- One of two fore-and-aft beams in the cabin roof of a six-seat vertical take-off aircraft. The wing hangs the whole cabin from them.
- Datum: the line through the two wing bolts, and the rear face of the front frame.
- The beam spans 1,184 mm between two upright frames of phenolic laminate, 6 mm thick.
- Wing bolts: two of 20 mm, close fit, 444 and 664 mm behind the datum face. The wing's lug is 8 mm thick and lies against the beam's inboard side with a 0.5 mm shim.
- A folded aluminium sheet, 1.5 mm thick, joins the two beams and steadies them sideways. Its 25 mm flange is bonded along the lower edge of the beam's inboard side.
- Worst load per beam, all rotors at full thrust: 14.3 kN upward with a nose-up couple of 18.7 kN m.
- Room: 70 mm above the bolt line to the wing, 110 mm below it to the headlining.
- Dry cabin interior; 100 a year.

The couple matters more than the lift. Over bolts 220 mm apart it gives 85 kN, and half the lift adds 7 kN, so the front bolt pushes with 92 kN. In a 12 mm plate that is 92,000/(12 × 20) = 383 MPa of bearing pressure, which 7075-T6 carries. Phenolic like the frames' would not.

A flat plate 150 mm high does the job, so it is cut by water jet; a laser's heat would leave fine cracks along the edges of 7075. The two bolt holes are then drilled and reamed, because both must share the load without play. The bolts sit 55 mm below the top edge, which leaves 45 mm of metal above the front hole against its upward push.

A 60 mm high tab at each end enters the frame and sets the beam's height during bonding. Four 8.5 mm holes near the ends take bolts for angle cleats, since a tab alone would crush thin laminate. Two rounded windows lighten the web away from the wing bolts. The plate is anodised.

CAD program (FreeCAD, mm):

```python
"""Roof beam. The sketch's x and y are the aircraft's y (aft) and z (up), from the aircraft's origin:
the front frame's rear face lies at x = -584, and the line through the wing bolts at y = 1885."""

import FreeCAD as App
import Part
from FreeCAD import Vector

CLEAT_BOLT = 25
CLEAT_PITCH = 54
FRAME = 6
REAR_POST_Y = -584
CABIN_WALL_Y = 606
FRAME_TOP = 1945
ROOF_BAR = 155
ROOF_BEAM = 12
LUG_YS = (-140, 80)
LUG_BOLT_Z = 1885
ROOF_Z = FRAME_TOP - ROOF_BAR


def through(points, d, depth):
    return [Part.makeCylinder(d / 2, depth + 2, Vector(x, y, -1)) for x, y in points]


def cleat_row(z, count):
    return [z + CLEAT_PITCH * (k - (count - 1) / 2) for k in range(count)]


def cleat_bolts(z, count, faces):
    """Where (y, z) a plate is bolted to its cleats; faces are the y of each web or frame, and the way that leads off it."""
    return [(y + way * CLEAT_BOLT, bolt_z) for y, way in faces for bolt_z in cleat_row(z, count - 1)]


def window(x0, x1, y0, y1, r=20):
    box = Part.makeBox(x1 - x0, y1 - y0, ROOF_BEAM + 2, Vector(x0, y0, -1))
    corners = [e for e in box.Edges if e.BoundBox.ZLength > ROOF_BEAM]
    return box.makeFillet(r, corners)


ROOF_TAB = (LUG_BOLT_Z - 30, LUG_BOLT_Z + 30)
ROOF_FACES = ((REAR_POST_Y, 1), (CABIN_WALL_Y - FRAME, -1))


def tabbed(start, end, span, tab):
    """A plate between two frames, with a tab through each."""
    (low, high), (a, b) = span, tab
    points = [(start, low), (end, low), (end, a), (end + FRAME, a), (end + FRAME, b), (end, b), (end, high),
              (start, high), (start, b), (start - FRAME, b), (start - FRAME, a), (start, a), (start, low)]
    return Part.Face(Part.makePolygon([Vector(x, y, 0) for x, y in points]))


face = tabbed(REAR_POST_Y, CABIN_WALL_Y - FRAME, (ROOF_Z, LUG_BOLT_Z + 55), ROOF_TAB)
windows = [window(y, y + 170, LUG_BOLT_Z - 55, LUG_BOLT_Z + 15, 30) for y in (REAR_POST_Y + 60, CABIN_WALL_Y - 240)]
cleat_holes = through(cleat_bolts(ROOF_Z + 77, 3, ROOF_FACES), 8.5, ROOF_BEAM)
lug_holes = through([(y, LUG_BOLT_Z) for y in LUG_YS], 20, ROOF_BEAM)

result = face.extrude(Vector(0, 0, ROOF_BEAM)).cut(cleat_holes + windows + lug_holes)
Part.show(result)
```
